In a camera head, one upright on a turntable holds a tilt bearing and the tilt motor. The datum is the tilt axis in the upright's outer face.

- Turntable: top 99 mm below. Two M5 screws come up at ±8 mm, and two 4 mm dowels locate at ±16 mm, all 5 mm in from the outer face.
- Bearing: 25 × 37 × 7 mm, flush with the outer face.
- Gearmotor: axis 47.3 mm below, shaft outward, shifting ±0.5 mm to tension a belt. It is 36 mm across and 58 mm long, with a 20 mm pilot and M3 threads on a 28 mm circle. Its shaft is 17.5 mm long, and its belt pulley sits 6 to 17 mm outside the datum. The opposite upright begins 64 mm inboard, and has a 37 mm hole in line, through which the motor goes in.
- M5 × 0.5 position switch, 25 mm above.
- Cover: four M4 screws at ±39, ±13 mm.
- Circuit board on the rear edge, 28 mm from the centre line: M3 screws 52 and 92 mm below.
- Round cover, 60 mm inside radius about the axis, open below toward the turntable.
- Load: 340 N along the axis.
- 100 a year.

The motor's shaft decides how deep the motor is sunk. It is 17.5 mm long, and its pulley begins 6 mm outside the plate. I mill the plate 10 mm thick and sink the motor in a 37 mm pocket, leaving a 4 mm web. The shaft then enters the pulley by 7.5 mm; with the motor on the plate's inner face it would enter by only 1.5 mm. The motor ends 2 mm short of the opposite upright. Only 54 mm lies between the two, so it goes in through that one's hole.

The plate is 6061, with a 48 mm radius head for bearing and cover screws, and a 56 mm wide leg. The bearing's seat is bored to 36.98 mm, 7 mm deep from outside, against a shoulder. The motor's pilot hole is 21 mm and its screw holes 4 mm, which gives the ±0.5 mm for the belt.

Threads and dowel holes for the turntable are in the foot's edge. Beside the pocket only two strips of 9.5 mm keep full thickness. Counting those alone, 340 N × 47.3 mm / 317 mm³ = 51 MPa. The board's threads are in both edges of the leg.

CAD program (FreeCAD, mm):

```python
"""Cheek: the upright that carries the tilt motor and its position switch.
Here y points up the upright and z out of its outer face, so RIGHT faces the turntable and DOWN the opposite upright"""

import math
import FreeCAD as App
import Part
from FreeCAD import Vector

LOOSE = {3: 4, 5: 7, 6: 9}  # wide screw holes, which let the motor be shifted
PITCH = {2: 0.4, 3: 0.5, 4: 0.7, 5: 0.8, 6: 1, 8: 1.25, 10: 1.5}
TIGHT = 0.02
TILT_H = 162
BASE_FLOOR = 13
HEAD_BEARING_D = 37
HEAD_BEARING_W = 7
HEAD_SEAT = HEAD_BEARING_D - TIGHT
BELT_CENTRES = 47.3
PULLEY_L = 18
BELT_SHIFT = 0.5
GEARHEAD_D = 36
GEARHEAD_PILOT = 20
GEARHEAD_CIRCLE = 28
MOTOR_PLATE_T = 4
TURRET_H = BASE_FLOOR + PULLEY_L
TURRET_L = 32
CHEEK_H = TURRET_H + TURRET_L
CHEEK_Y, CHEEK_T, CHEEK_R, CHEEK_LEG, CHEEK_SCREWS, CHEEK_DOWELS, CHEEK_BORE = 37, 10, 48, 56, 16, 32, 33
DOWEL_D = 4
COVER_SCREWS = (78, 26)
TILT_HOME_R = 25
HEAD_BOARD_HOLES = (2 * CHEEK_Y - CHEEK_T, 40)
HEAD_BOARD_H = 90
UP = Vector(0, 0, 1)
DOWN = Vector(0, 0, -1)
FORE = Vector(1, 0, 0)
RIGHT = Vector(0, -1, 0)


def grid(pitch_x, pitch_y, x=0, y=0):
    """The corners of a rectangle of screws; a pitch of 0 gives a pair."""
    return sorted({(x + i * pitch_x / 2, y + j * pitch_y / 2) for i in (-1, 1) for j in (-1, 1)})


def ring(circle, count=4, start=45):
    """Evenly spaced points on a bolt circle."""
    turns = [math.radians(start + 360 * k / count) for k in range(count)]
    return [(circle / 2 * math.cos(a), circle / 2 * math.sin(a)) for a in turns]


def half_section(*corners):
    """Half the section of a round piece, from corners (radius, z)."""
    points = [Vector(r, 0, z) for r, z in corners]
    return Part.Face(Part.makePolygon(points + points[:1]))


def blind_thread(d, depth):
    """Half the section of a blind tapped hole, with the core hole running on below the thread."""
    core, floor = (d - PITCH[d]) / 2, -depth - 3 * PITCH[d]
    return half_section((0, 0), (d / 2, 0), (d / 2, -depth), (core, -depth), (core, floor), (0, floor - 0.6 * core))


def tapped(d, depth):
    return blind_thread(d, depth).revolve(Vector(0, 0, 0), UP, 360)


def drilled(d, depth):
    section = half_section((0, 0), (d / 2, 0), (d / 2, -depth), (0, -depth - 0.3 * d))
    return section.revolve(Vector(0, 0, 0), UP, 360)


def through(r, x, y):
    """A plain hole through the plate."""
    return Part.makeCylinder(r, CHEEK_T + 2, Vector(x, y, -CHEEK_T - 1))


def counterbored(r, seat_r, depth):
    """A hole through the plate, down from the origin, with a wider seat at its mouth."""
    bore = Part.makeCylinder(r, CHEEK_T + 1, Vector(0, 0, -CHEEK_T - 1))
    return bore.fuse(Part.makeCylinder(seat_r, depth, Vector(0, 0, -depth))).removeSplitter()


def facing(point, way):
    """A place whose z axis points the given way; on the plate's edges its y axis points toward the outer face."""
    across = UP.cross(way)
    if across.Length < 1e-6:
        across = FORE
    return App.Placement(Vector(*point), App.Rotation(across, way.cross(across), way, "ZXY"))


def cheek_outline(foot):
    """A disc on a leg, with the corners between them rounded."""
    r = 8
    half = CHEEK_LEG / 2
    centre = Vector(half + r, -math.sqrt((CHEEK_R + r) ** 2 - (half + r) ** 2), 0)
    inward = centre * (-1 / (CHEEK_R + r))
    on_leg = centre + Vector(-r, 0, 0)
    middle = centre + (inward + Vector(-1, 0, 0)).normalize() * r
    on_disc = centre + inward * r

    def left(p):
        return Vector(-p.x, p.y, p.z)

    corner = Vector(half, foot, 0)
    return Part.Face(Part.Wire([
        Part.LineSegment(left(corner), corner).toShape(),
        Part.LineSegment(corner, on_leg).toShape(),
        Part.Arc(on_leg, middle, on_disc).toShape(),
        Part.Arc(on_disc, Vector(0, CHEEK_R, 0), left(on_disc)).toShape(),
        Part.Arc(left(on_disc), left(middle), left(on_leg)).toShape(),
        Part.LineSegment(left(on_leg), left(corner)).toShape(),
    ]))


def cheek_plate():
    """Holds one tilt bearing; its origin is on the tilt axis, in its outer face"""
    foot = CHEEK_H - TILT_H
    cheek = cheek_outline(foot).extrude(Vector(0, 0, -CHEEK_T))
    cheek = cheek.cut(counterbored(CHEEK_BORE / 2, HEAD_SEAT / 2, HEAD_BEARING_W))
    rims = [e for e in cheek.Edges if isinstance(e.Curve, Part.Circle)
            and abs(e.Curve.Radius - HEAD_SEAT / 2) < 0.01 and abs(e.CenterOfMass.z) < 0.01]
    cheek = cheek.makeChamfer(0.5, rims)
    for x, y in grid(*COVER_SCREWS):
        cheek = cheek.cut(through(2, x, y))
    for x, y in grid(CHEEK_SCREWS, 0):
        place = facing((x, foot, y - CHEEK_T / 2), RIGHT)
        cheek = cheek.cut(tapped(5, 11).transformed(place.toMatrix()))
    for x, y in grid(CHEEK_DOWELS, 0):
        place = facing((x, foot, y - CHEEK_T / 2), RIGHT)
        cheek = cheek.cut(drilled(DOWEL_D, 10).transformed(place.toMatrix()))
    for x, y in grid(CHEEK_LEG, HEAD_BOARD_HOLES[1]):
        place = facing((x, HEAD_BOARD_H - TILT_H + y, -CHEEK_T / 2), Vector(math.copysign(1, x), 0, 0))
        cheek = cheek.cut(tapped(3, 6).transformed(place.toMatrix()))
    return cheek


cheek = cheek_plate()
gearhead = counterbored(GEARHEAD_PILOT / 2 + BELT_SHIFT, GEARHEAD_D / 2 + BELT_SHIFT, CHEEK_T - MOTOR_PLATE_T)
cheek = cheek.cut(gearhead.transformed(facing((0, -BELT_CENTRES, -CHEEK_T), DOWN).toMatrix()))
for x, y in ring(GEARHEAD_CIRCLE):
    cheek = cheek.cut(through(LOOSE[3] / 2, x, y - BELT_CENTRES))
cheek = cheek.cut(through(2.5, 0, TILT_HOME_R))  # M5 x 0.5

result = cheek.removeSplitter()
Part.show(result)
```
